Two fingers turn this part to tighten a chromatography fitting. It drives a spring rotor and must slip over it at about 195 N mm.

From the screw's shoulder, rearwards:
- Screw shank: 2.9 mm across up to 3.5 mm, with a 0.2 mm fillet at the shoulder.
- Rotor: hub up to 4.2 mm across from 3.9 mm; cone from 4.2 mm at 6.9 to 6.9 mm at 9.8; drum 7.5 mm across to 18.3 mm; pads 8.6 mm across from 17.3 to 18.3 mm, as a rear bearing. It goes in from the rear.
- Two opposite sprung teeth on the drum reach a radius of 4.25 mm. Each has a 55° ramp and a square face, and may be pressed in by 0.4 mm.
- Clicks at most 90° apart; undoing torque 250 N mm.
- Room: 12 mm circle.
- 5 to 90 °C, solvent splashes.
- Moulds without slides; 20,000 a year.

At 10.8 mm across, inside the 12 mm circle, 195 N mm takes 18 N at each finger. Thirty-two ribs, about 0.3 mm deep, give grip. PEEK stands the solvents and the oven.

Inside are two bearings, each with 0.1 mm of play: 3 mm on the shank and 8.7 mm on the rotor's pads. Between them the bore widens to clear hub and cone.

Four lugs give a click every 90°. Their crests stand at a radius of 3.84 mm at the rear, so they overlap the teeth by 0.4 mm. One flank is a 55° ramp that slips when tightening; the other is square and drives when undoing. The lugs end 0.4 mm in front of the pads.

Apart from the broken edges at the two ends, every diameter outside and inside grows towards the rear, with 0.5° of draft on the long faces. Cavity and core therefore part at the rear edge without slides. The wall is about 0.76 mm at the ribs' roots.

The model, in FreeCAD:

```python
"""Knob. Its front face lies at z = 0, 0.1 mm behind the screw's shoulder, and z runs rearwards."""

import FreeCAD as App
import Part
from FreeCAD import Vector
from math import copysign, cos, degrees, radians, sin, tan

DRAFT = 0.5
SLOPE = tan(radians(DRAFT))
SHANK_D = 2.9
EDGE = 0.15
KNOB_D, KNOB_L, KNOB_EDGE = 10.8, 18.3, 0.5
NOSE_D, WAIST_D, STEP_D, FLARE_D = 3.8, 6.5, 7.1, 9.6
WAIST_FROM, WAIST_TO, RIBS_FROM = 3.5, 6.2, 9.4
RIBS, RIB_DEPTH, RIB_LAND, RIB_FILLET = 32, 0.35, 0.25, 0.2
PLAY = 0.1  # on the diameter: its nose runs on the shank, its rear end on the rotor's pads
END_PLAY = 0.1
SEAT_D, SEAT_FROM, SEAT_TO, SEAT_FILLET = 4.5, 3.6, 6.5, 0.3  # clears the rotor's hub
CHAMBER_R, CHAMBER_FROM = 4.35, 10.6
LUGS, LUG_R, LUG_TO = 4, 3.85, 16.8
RAMP = 55
LAND = 0.5
CREST_R = 0.1
TOOTH_AT = -40
LUG_PHASE = TOOTH_AT + 4.5  # the ramps rest together

ORIGIN, X_DIR, Z_DIR = Vector(0, 0, 0), Vector(1, 0, 0), Vector(0, 0, 1)


def half_section(*points):
    """A half section through the axis, from (diameter, z) corners."""
    corners = [Vector(d / 2, 0, z) for d, z in points]
    return Part.Face(Part.makePolygon(corners + corners[:1]))


def polar(r, angle):
    return Vector(r * cos(radians(angle)), r * sin(radians(angle)), 0)


def outline(corners, fillets, offset=0):
    """A closed wire through anticlockwise corners in XY, moved outwards by offset. Fillets are {corner index: radius}."""
    bends = []
    for i, corner in enumerate(corners):
        a = (corner - corners[i - 1]).normalize()
        b = (corners[(i + 1) % len(corners)] - corner).normalize()
        out_a, out_b = a.cross(Z_DIR), b.cross(Z_DIR)
        p = corner + (out_a + out_b) * (offset / (1 + out_a.dot(out_b)))
        if i in fillets:
            r = fillets[i] + copysign(offset, offset * a.cross(b).z)
            half_turn = a.getAngle(b) / 2
            reach = r * tan(half_turn)
            middle = p + (b - a).normalize() * (r / cos(half_turn) - r)
            bends.append((p - a * reach, middle, p + b * reach))
        else:
            bends.append((p, None, p))
    edges = []
    for i, (start, middle, end) in enumerate(bends):
        edges.append(Part.makeLine(bends[i - 1][2], start))
        if middle is not None:
            edges.append(Part.Arc(start, middle, end).toShape())
    return Part.Wire(edges)


def drafted(corners, fillets, top, slope):
    """A solid from its outline at the top down to RIBS_FROM, growing by the slope on the way."""
    upper = outline(corners, fillets).translated(Vector(0, 0, top))
    lower = outline(corners, fillets, slope * (top - RIBS_FROM)).translated(Vector(0, 0, RIBS_FROM))
    return Part.makeLoft([upper, lower], True, True)


def cam_tooth(crest, foot, land):
    """A ratchet tooth on the x axis: a ramp, a rounded crest and a square face. A lug points in, a tooth out."""
    side = 1 if crest > foot else -1
    run = abs(crest - foot) / tan(radians(RAMP))
    corners = [Vector(foot, -side * land, 0), Vector(crest, -side * land, 0), Vector(crest, 0, 0),
               Vector(foot, side * run, 0)]
    return drafted(corners, {2: CREST_R}, LUG_TO, SLOPE)


chamber_l = KNOB_L - CHAMBER_FROM
seat_l = SEAT_TO - SEAT_FROM

# Ribbed grip, with its rear edge broken
pitch, half_land = 360 / RIBS, degrees(RIB_LAND / KNOB_D)
rib = [(KNOB_D / 2, -half_land), (KNOB_D / 2, half_land), (KNOB_D / 2 - RIB_DEPTH, pitch / 2)]
ribs = [polar(r, a + k * pitch) for k in range(RIBS) for r, a in rib]
knob = drafted(ribs, {i: RIB_FILLET for i in range(2, len(ribs), 3)}, KNOB_L, -SLOPE)
rear_edge = half_section((KNOB_D - 2 * KNOB_EDGE, KNOB_L), (KNOB_D + 2 * KNOB_EDGE, KNOB_L),
                         (KNOB_D + 2 * KNOB_EDGE, KNOB_L - 2 * KNOB_EDGE))
knob = knob.cut(rear_edge.revolve(ORIGIN, Z_DIR, 360))

# Nose, waist, step and flare
nose = half_section(
    (0, 0), (NOSE_D, 0), (WAIST_D - 2 * SLOPE * (WAIST_TO - WAIST_FROM), WAIST_FROM), (WAIST_D, WAIST_TO),
    (STEP_D, WAIST_TO), (FLARE_D, RIBS_FROM), (0, RIBS_FROM))
knob = knob.fuse(nose.revolve(ORIGIN, Z_DIR, 360)).removeSplitter()

# Bearings and chamber
journal_r = (SHANK_D + PLAY) / 2
bore = [(0, 0), (journal_r + END_PLAY, 0), (journal_r, END_PLAY), (journal_r + SLOPE * SEAT_FROM, SEAT_FROM),
        (SEAT_D / 2 - SLOPE * seat_l, SEAT_FROM), (SEAT_D / 2, SEAT_TO),
        (CHAMBER_R - SLOPE * chamber_l, CHAMBER_FROM), (CHAMBER_R, KNOB_L - EDGE), (CHAMBER_R + EDGE, KNOB_L),
        (0, KNOB_L)]
bore = outline([Vector(r, z, 0) for r, z in bore], {4: SEAT_FILLET}).rotated(ORIGIN, X_DIR, 90)
knob = knob.cut(Part.Face(bore).revolve(ORIGIN, Z_DIR, 360))

# Lugs: a ramp leads clockwise and a square face leads anticlockwise
lug = cam_tooth(LUG_R - SLOPE * (KNOB_L - LUG_TO), CHAMBER_R + PLAY, LAND)
lugs = [lug.rotated(ORIGIN, Z_DIR, LUG_PHASE + k * 360 / LUGS) for k in range(LUGS)]
knob = knob.multiFuse(lugs).removeSplitter()

result = knob
Part.show(result)
```
